Design the positive conductor of a 565 V link. It carries 220 A, and 330 A for 60 s, shared by three transistor modules. A minus plate lies behind it, beyond 0.5 mm of film. Cover as much of that plate as you can, to keep switching voltages low.

x is from the case's middle, z from its lower edge.
- Join with M6: capacitors at x ±42 and ±126, z 84.15; modules at x 0, 72 and 144, z 403; and the supply bar, screwed on from the front at x 43, z 263 and 280.
- Keep 11.5 mm from 15 mm contacts of other potential: at the capacitors' x, z 115.85, 168.15 and 199.85; at the modules' x, z 375.
- Motor bars, 25 mm wide, rise at the modules' x, z 326 to 355.
- A minus bar fills x -55.5 to -30.5 above z 326.
- Gate pins stand at z 424.

Air reaches 65 °C. 2,000 a year.

A wide flat sheet close to the minus plate makes the smallest current loop. This one is 2 mm copper, laser-cut and tinned, within 350 × 344 mm.

The clearance holes follow from the 11.5 mm of creepage. A 15 mm contact needs a hole of 15 + 2 × 11.5 = 38 mm. The lower midpoint contacts get round holes. The upper ones lie only 31.7 mm from the minus contacts, so each two share a slot.

At the modules, arches 42 mm wide pass round the minus contacts and leave 8.5 mm beside the motor bars. The first arch is open to the left. Above z 300 the left edge steps back to x -18.5, 12 mm from the minus bar.

Over each arch a strip 20 mm high remains. With one module's third it carries 110 / (20 × 2) = 2.8 A/mm² at overload.

Joints have 7.5 mm holes, to take up errors of position. Two 8.7 mm holes take pressed-in nuts, so the supply bar can be screwed on from the front.

The part in OpenSCAD (millimetres):

```openscad
// Plus plate, drawn lying on its back: y is the brief's z, and z runs from the film toward the front.

$fn = 96;

function grid(xs, ys) = [for (y = ys, x = xs) [x, y]];
function row(count, pitch, middle = 0) =
    [for (k = [0 : count - 1]) middle + (k - (count - 1) / 2) * pitch];

OVERSIZE_6 = 7.5;  // holes that take up the errors of several bends and joints
CLINCH_6 = 8.7;  // shank
SINK_Z = 375;
IGBT_PITCH = 28;  // module 62: terminal pitch
POLE_PITCH = 43;
POLE_X = row(9, POLE_PITCH);  // R, S, T, N, P1, P, U, V, W
POLE_P = 5;
IGBT_X = row(3, 72, 72);
IGBT_PLUS_Z = SINK_Z + IGBT_PITCH;
CAN_POLES = 31.7;
BANK_Z = 142;
CAN_PITCH = 84;
CAN_X = row(4, CAN_PITCH);
CAN_Z = row(2, CAN_PITCH, BANK_Z);
CAN_PLUS = grid(CAN_X, [CAN_Z[0] - CAN_POLES / 2]);
CAN_MIDDLE_Z = [CAN_Z[0] + CAN_POLES / 2, CAN_Z[1] - CAN_POLES / 2];
CAN_MINUS_Z = CAN_Z[1] + CAN_POLES / 2;
BUS_T = 2;
BUS_CLEAR_D = 38;
BUS_X = 155;
BUS_RIGHT_X = 195;
BUS_R = 3;
PLUS_LEFT_X = -18.5;
PLUS_TOP = 414;
PLUS_OUTLINE = [
    [-BUS_X, 70], [BUS_X, 70],
    [BUS_X, 240], [BUS_RIGHT_X, 304],
    [BUS_RIGHT_X, PLUS_TOP], [PLUS_LEFT_X, PLUS_TOP],
    [PLUS_LEFT_X, 300], [-56, 300], [-BUS_X, 220]
];
BUS_WINDOW_W = 42;
PLUS_WINDOW_Z = [316, 394];
STRAP_BOLTS = grid([POLE_X[POLE_P]], [263, 280]);
IGBT_PLUS = grid(IGBT_X, [IGBT_PLUS_Z]);

eps = 1;

module holes(points, d) {
    for (p = points) translate(p) circle(d = d);
}

// Slots between the centres of their ends.
module upright_slots(xs, low, high, wide) {
    for (x = xs)
        hull() holes([[x, low], [x, high]], wide);
}

// Rounds outer and inner corners alike.
module rounded(r) {
    offset(r = -r) offset(r = 2 * r) offset(delta = -r) children();
}

// Arches round a module's minus terminal.
module window() {
    arch_z = PLUS_WINDOW_Z[1] - BUS_WINDOW_W / 2;
    hull() {
        for (side = [-1, 1])
            translate([side * (BUS_WINDOW_W / 2 - BUS_R), PLUS_WINDOW_Z[0] + BUS_R])
                circle(BUS_R);
        translate([0, arch_z]) circle(BUS_WINDOW_W / 2);
    }
}

module outline() {
    rounded(BUS_R)
        difference() {
            polygon(PLUS_OUTLINE);
            translate([PLUS_LEFT_X - eps, PLUS_WINDOW_Z[0]])
                square([IGBT_X[0] - PLUS_LEFT_X + eps, PLUS_WINDOW_Z[1] - PLUS_WINDOW_Z[0]]);
        }
}

linear_extrude(BUS_T)
    difference() {
        outline();
        for (x = IGBT_X) translate([x, 0]) window();
        holes(concat(CAN_PLUS, IGBT_PLUS), OVERSIZE_6);
        holes(grid(CAN_X, [CAN_MIDDLE_Z[0]]), BUS_CLEAR_D);
        upright_slots(CAN_X, CAN_MIDDLE_Z[1], CAN_MINUS_Z, BUS_CLEAR_D);
        holes(STRAP_BOLTS, CLINCH_6);
    }
```
